- Job: one of two upright plates, 16 apart inside, that join a robot car's deck to its steering fork. 800 a year.
- Datum: top front edge of the deck's 2 mm tongue; x rearward, z up. The neck slides onto the tongue from the front.
- Floor plate, 2 thick: tab from x −11.5 to 23.5, underside at z −8. It must not rattle. At x −7.5 it carries a screw centred on this plate's outer face: 7 mm washer, 2.9 high above the floor plate. Under the floor plate the screw holds a 4.7 hexagon spacer.
- Pivot plate, 2 thick, falling 20° rearward: its tab runs from 11 ahead of the fork axis to 9.5 behind it. The axis meets its underside at x −48.7, z 37.1.
- Servo seat: level underside at z 16, from x −6 to 17.
- The fork's 30 mm wide crown turns 45° each way, 15.5 below the pivot plate.
- Shock: 66 N rearward on the front wheel at z −31, shared by both plates.

Tongue, floor and pivot plate all enter this plate through slots, so it can stay flat and serve both sides. It is laser-cut from 2 mm 6061-T6 and anodised.

The tongue enters a slot 2.2 high, open to the rear. The pivot plate's slot is 20.7 x 2.2, so the neck goes together by hand. The floor's tab would rattle in such a slot. There the metal below is left as a finger 27.5 long and 2.8 deep, with one nib near its free end that stands 0.25 into the tab, to press it up.

The cut and the sheet can each be 0.1 out, so a nib of 0.04 could leave the tab 0.16 loose; one of 0.25 still presses by 0.05, with about 3 N. A second nib only 4 from the finger's root could hardly give if the slot came out tight, so there is none. At the nib, 23.5 from the root, the finger normally presses with about 15 N; at worst it gives 0.45 and is stressed to 236 MPa, just under the alloy's 240. The finger is held down while the tab goes in.

In front of that finger a notch clears the washer by 0.2 and the screw head by 0.3. The top edge steps down to 0.2 under the servo seat, and the lower edge stays 11.5 above the fork's crown. Three 3.4 holes take M3 screws into 16 mm spacers, one of them close behind the pivot plate.

CAD program (build123d, mm):

```python
"""Neck plate, drawn flat: x runs rearward from the rear axle, y up from the ground, z through the thickness. The brief's datum lies at x -104, y 60."""

from build123d import *

PLATE = 2
PLAY = 0.2  # tabs in slots
NIB_R, NIB_PRESS = 1.5, 0.25  # radius of the nib under the floor's tab, and how far it stands into it before the finger gives
M3_CLEAR = 3.4
SIDES = (-1, 1)  # left, right
DECK_Z = 60
UNDER_DECK = DECK_Z - PLATE
TONGUE_X = -104
POST = 16
RAKE = 20
WHEELBASE = 177.5
FRONT_R = 29
STEER = Location((-WHEELBASE, 0, FRONT_R), (0, RAKE, 0))
PIVOT_W = 72.5
PIVOT_TAB = (-11, 9.5)
NECK_Z = 49
NECK_REAR = -71
FINGER_X = -79.5
CLINCH_L = 6
FLOOR_Z = UNDER_DECK - CLINCH_L
FLOOR_TAB = (-115.5, -80.5)
NECK_POSTS = [(-138.7, 90), (-121.3, 56.4), (-75.3, 53)]
NOSE_U, NOSE_W = -16.5, (68.5, 78)
SEAT_X = -110
SEAT_Z = DECK_Z + POST
LINE_POSTS = [(-111.5, 10 * s) for s in SIDES]


def steered(u, y, w):
    """The place (x rearward, y to the right, z up) of a point u behind the fork axis and w up it from the front wheel's centre."""
    return tuple((STEER * Pos(u, y, w)).position)


def outline(corners):
    """A sketch through corners (x, y) or (x, y, radius)."""
    with BuildSketch() as sketch:
        Polygon(*[c[:2] for c in corners], align=None)
        for x, y, *radius in corners:
            if radius:
                fillet(sketch.vertices().sort_by_distance((x, y, 0))[0], radius[0])
    return sketch.sketch


def drilled(corners, *holes):
    """That outline, less holes (diameter, places)."""
    with BuildSketch() as sketch:
        add(outline(corners))
        for d, places in holes:
            with Locations(*places):
                Circle(d / 2, mode=Mode.SUBTRACT)
    return sketch.sketch


nose_low, nose_high = (steered(NOSE_U, 0, w)[::2] for w in NOSE_W)
throat = steered(11.5, 0, NOSE_W[0])[::2]
notch_front, notch_rear, notch_top = FLOOR_TAB[0] - PLAY, LINE_POSTS[0][0] + 3.7, FLOOR_Z + PLATE + 3.2
slot_end, slot_low, slot_high = FLOOR_TAB[1] + PLAY, FLOOR_Z - PLAY, FLOOR_Z + PLATE
nib = (notch_rear + 4, FLOOR_Z + NIB_PRESS - NIB_R)  # near the finger's free end, where it can spring
corners = [
    (*nose_high, 3), (*nose_low, 3), (*throat, 12), (-123, NECK_Z, 9),
    (notch_front, NECK_Z, 0.5), (notch_front, notch_top, 2), (notch_rear, notch_top, 2.5),  # room for the screw on the floor plate
    (notch_rear, slot_high), (slot_end, slot_high), (slot_end, slot_low), (notch_rear, slot_low),  # slot for the floor
    (notch_rear, NECK_Z, 0.5), (NECK_REAR, NECK_Z, 3), (NECK_REAR, UNDER_DECK, 3),
    (TONGUE_X - PLAY, UNDER_DECK), (TONGUE_X - PLAY, DECK_Z + PLAY), (FINGER_X, DECK_Z + PLAY, 2),  # slot for the tongue
    (FINGER_X, 68.3, 2.5), (-96.5, SEAT_Z - PLAY, 3), (SEAT_X - PLAY, SEAT_Z - PLAY), (SEAT_X - PLAY, 83.5, 1),
]
with BuildPart() as part:
    with BuildSketch():
        add(drilled(corners, (M3_CLEAR, NECK_POSTS)))
        with Locations(Location(steered(sum(PIVOT_TAB) / 2, 0, PIVOT_W + (PLATE - PLAY) / 2)[::2], -RAKE)):
            Rectangle(PIVOT_TAB[1] - PIVOT_TAB[0] + PLAY, PLATE + PLAY, mode=Mode.SUBTRACT)
        with Locations(nib):  # it presses the floor's tab up against the top of its slot
            Circle(NIB_R)
    extrude(amount=PLATE)

result = part.part
```
